- Carries one row of eight magnets on a servo motor's shaft, and closes their magnetic circuit. Three in line fill 75 mm, each turned 5° from the last to smooth the torque.
- Shaft: ground seat of 13.03 mm diameter.
- Magnets: NdFeB with 1.25 T remanence, 7 mm wide, 24.6 mm long. Their flat undersides lie 9.4 mm from the axis, every 45°, north and south outward by turns. They are bonded, with 0.05 mm of glue below and at each side.
- Everything must stay inside the magnets' 23.8 mm outer diameter.
- Torque: 4 Nm peak over three rows, 1.33 Nm each.
- Up to 8,000 rpm. The open stator slots make the field ripple.
- The press needs a feature to set the 5° by.
- 30,000 a year.

Eight magnets must sit at exact angles without a fixture, and the rows must be turned 5° to each other. Ribs between the magnet seats do both: they place the magnets and index the core in the press.

I stamp and interlock 0.35 mm electrical steel to a 25 mm stack. The die repeats all eight seats in every sheet, and the thin sheets limit eddy currents from the slot ripple.

- **Seats:** flats 9.35 mm from the axis and 7.1 mm wide, which leaves the 0.05 mm for glue.
- **Ribs:** 0.5 mm high. They are 0.6 mm wide at the root, more than one and a half sheets, so the die can still cut them cleanly.
- **Ring under the magnets:** 9.35 − 6.5 = 2.85 mm. Half a magnet's flux passes through it, at most 1.25 × 3.5/2.85 = 1.5 T.
- **Bore:** 13 mm, ground after stacking, because the 0.03 mm press fit needs a truer bore than stacked sheets give.

The part in CadQuery (millimetres):

```python
"""Rotor core. Ribs between its flats place the magnets, and index it in the press."""

import cadquery as cq

STACK = 75
POLES = 8
ROWS = 3
ROW = STACK / ROWS
MAGNET_X = 9.4
MAGNET_W = 7
MAGNET_T = 2.5
CORE_D = 21
GLUE = 0.05
CORE_SEAT = 13
stock = 0

magnets = (
    cq.Workplane("XY")
    .polarArray(MAGNET_X - GLUE + MAGNET_T / 2, 0, 360, POLES)
    .rect(MAGNET_T, MAGNET_W + 2 * GLUE)
    .extrude(ROW)
)

result = (
    cq.Workplane("XY")
    .circle(CORE_D / 2)
    .circle(CORE_SEAT / 2 - stock)
    .extrude(ROW)
    .cut(magnets)
)
```
